- Keeps the spray of a 510 mm disc brush from flying forward out of a scrubbing deck.
- Heights are from the floor, with the deck at work and a new brush.
- It hangs on the deck's upright front flange: 510 wide, lower edge at 40 mm, M5 threads at 50 mm, placed at 0, ±118 and ±236 from the middle.
- A steel bar, 20 mm high, clamps it from 40 to 60 mm.
- Brackets of the side skirts stand at ±256.
- The brush's rim turns 6 mm behind the flange's front face when new, and about 20 mm behind it when worn by 22 mm. Ahead of that face 22 mm are free, but at its left end the cable of the bumper's switch strip passes only about 16 mm ahead when the deck is raised.
- As the brush wears, the deck sinks by up to 22 mm, and by 10 mm more at a ramp's foot; there is no height adjustment here.
- It drags over wet concrete and tiles, with detergent, at up to 1.2 m/s.
- A wearing part: 300 a year, plus spares.

It must seal at the floor with a new brush and still give way when the deck has sunk by 32 mm. A rubber strip does both: it just touches at first, then bends. Natural rubber is supple and stands up well to abrasion.

The strip is 3 mm thick and 60 high, from the floor to the bar's upper edge. 40 mm hang free below the clamp. With the deck sunk by 32 mm, 8 mm remain under the bar, enough for the strip to lie over.

Driving forward drags the strip's foot back: with the brush worn by 22 mm it reaches about 30 mm behind the clamp. Right on the flange, that would be 10 mm under the bristles, which would chafe it and could tear it. So strip and bar stand 12 mm forward, on a packing bar between flange and strip, and the worn brush's rim turns about 32 mm behind the strip. It is tightest at about 15 mm of wear, where foot and rim both lie about 27 mm back: there the foot may brush the bristles' tips, so look at it for chafing when the brush is changed. Thicker packing would use up the 4 mm that stay free ahead of the bar. At a ramp's foot the strip may still touch the bristles for a moment.

The deck's designer is asked for the packing bar, of steel, 504 x 20 x 12 mm with the same five 5.5 mm holes, and for M5 x 25 screws. The designer of the cables is asked to clip the bumper's cable 12 mm further forward, or the bar and its screw heads strike it when the deck is raised.

At 504 mm wide it stays 4 mm clear of the side brackets. Five 5.5 mm holes lie in the middle of the clamped band, 10 mm from the upper edge. The outline is a plain rectangle, laser-cut from sheet without a tool, so spares cost little.

The part in OpenSCAD (millimetres):

```openscad
// Front skirt, drawn with the deck raised: z is 32 mm more than the height at work. x and y run from the middle of the brush, and -y is forward.

$fn = 96;

CLEAR_5 = 5.5;
DECK_AT = [-43, 500];
DECK_HALF = 255;
DECK_FRONT = 239;
DECK_DROP = 32;
SKIRT_T = 3;
FRONT_PACK = 12;  // the packing bar between flange and strip, which keeps the dragged foot from under the bristles
FRONT_SKIRT_Z = [DECK_DROP, 92];
FRONT_BAR_Z = [72, 92];
FRONT_SCREWS = [-236, -118, 0, 118, 236];

DECK_NOSE = DECK_FRONT - DECK_AT[1];
eps = 0.1;

module front_strip(z0, z1) {
    y = DECK_NOSE - FRONT_PACK;
    half = DECK_HALF - 3;
    difference() {
        translate([-half, y - SKIRT_T, z0])
            cube([2 * half, SKIRT_T, z1 - z0]);
        for (x = FRONT_SCREWS)
            translate([x, y + eps, (FRONT_BAR_Z[0] + FRONT_BAR_Z[1]) / 2])
                rotate([90, 0, 0])
                    cylinder(d = CLEAR_5, h = SKIRT_T + 2 * eps);
    }
}

front_strip(FRONT_SKIRT_Z[0], FRONT_SKIRT_Z[1]);
```
